Close the filler neck of a small coolant tank; 1,000 tanks are built a year. The neck has a 24 mm outside thread of 2 mm pitch with eight starts, and its rim stands 10 mm above the tank lid. The cap presses a 2 mm foam ring, 14 mm bore and 24.3 mm outside, on the rim by 0.6 mm. It sits in a well under an opening in the case, 50 × 32 mm and centred on the neck, whose top face is 12.6 mm above the rim; nothing should stand above that except a 2.5 mm nylon strap for lifting the cap out. A float switch comes within 15.5 mm of the neck's axis. Users turn the cap with two fingers. Water and glycol at up to 45 °C must not build up pressure in the tank.

PP stands the coolant and moulds well; an unscrewing sleeve forms the thread in the 24 mm bore. It turns round a fixed core, which carries the pin for the breather, as a pin off centre can't turn with the thread.

The cap is 29 mm across, which clears the switch by 1 mm and the opening by 1.5 mm the short way. There is too little room for fingers round the rim, so a 4 mm thick, 25 mm long grip stands on top. It is 7.5 mm high and ends 1.7 mm below the case's top face. A 3 mm hole through it takes the strap.

Eight starts could cross or jam if the cap went on tilted. The mouth therefore has a chamfer and a short pilot, which centre it before the thread takes. The pilot narrows from 0.2 mm clear of the neck all round to the 24 mm of the thread.

A breather hole of about 1.3 mm, 5 mm off centre, opens inside the foam ring and keeps the tank at room pressure. Top and side walls are 2 and 2.5 mm.

The part in FreeCAD (millimetres):

```python
"""Cap, grip upward; z = 0 is its open lower edge, 8.6 mm below the neck's rim when shut."""

import math

import FreeCAD as App
import Part
from FreeCAD import Vector

WALL = 2
NECK_D = 24
ROOT_R = 0.6
CAP_CHAMFER = 1.2
CAP_PILOT = 2
BREATHER_X = 5
CAP_D, CAP_H, GRIP_W, GRIP_H, TIE_Y, TIE_HOLE = 29, 12, 4, 7.5, -5, 3


def edges_at(shape, z):
    return [e for e in shape.Edges if abs(e.CenterOfMass.z - z) < 0.001]


def rounded_rectangle(width, length, radius, z):
    x, y = width / 2 - radius, length / 2 - radius
    corners = [(x, y, 0), (-x, y, 90), (-x, -y, 180), (x, -y, 270)]
    arcs = [Part.makeCircle(radius, Vector(cx, cy, z), Vector(0, 0, 1), a, a + 90) for cx, cy, a in corners]
    edges = []
    for i, arc in enumerate(arcs):
        start = arcs[i - 1].valueAt(arcs[i - 1].LastParameter)
        edges += [Part.makeLine(start, arc.valueAt(arc.FirstParameter)), arc]
    return Part.Wire(edges)


def cap_room():
    pilot = NECK_D / 2 + 0.2  # centres the cap before the thread takes
    profile = Part.makePolygon([
        Vector(0, 0, 0),
        Vector(pilot + CAP_CHAMFER, 0, 0),
        Vector(pilot, 0, CAP_CHAMFER),
        Vector(NECK_D / 2, 0, CAP_PILOT),
        Vector(NECK_D / 2, 0, CAP_H - WALL),
        Vector(0, 0, CAP_H - WALL),
        Vector(0, 0, 0),
    ])
    room = Part.Face(profile).revolve(Vector(0, 0, 0), Vector(0, 0, 1), 360)
    room = room.makeFillet(ROOT_R, edges_at(room, CAP_H - WALL))
    # breather, so that warm coolant builds no pressure
    breather = Part.makeCone(0.7, 0.6, WALL, Vector(BREATHER_X, 0, CAP_H - WALL))
    return room.fuse(breather)


cap = Part.makeCone(CAP_D / 2, CAP_D / 2 - 0.2, CAP_H)
cap = cap.makeFillet(1, edges_at(cap, CAP_H))

inset = GRIP_H * math.tan(math.radians(2))
grip = Part.makeLoft([
    rounded_rectangle(GRIP_W, CAP_D - 4, 1.5, CAP_H),
    rounded_rectangle(GRIP_W - 2 * inset, CAP_D - 4 - 2 * inset, 1.5 - inset, CAP_H + GRIP_H),
], True, True)
cap = cap.fuse(grip).removeSplitter()

# the grip's root, without the rim of the cap's top
cap = cap.makeFillet(ROOT_R, [e for e in edges_at(cap, CAP_H) if e.Length < CAP_D])
cap = cap.makeFillet(0.8, edges_at(cap, CAP_H + GRIP_H))

tie_hole = Part.makeCylinder(
    TIE_HOLE / 2, 2 * GRIP_W, Vector(-GRIP_W, TIE_Y, CAP_H + GRIP_H / 2), Vector(1, 0, 0)
)
cap = cap.cut(cap_room()).cut(tie_hole)

result = cap
Part.show(result)
```
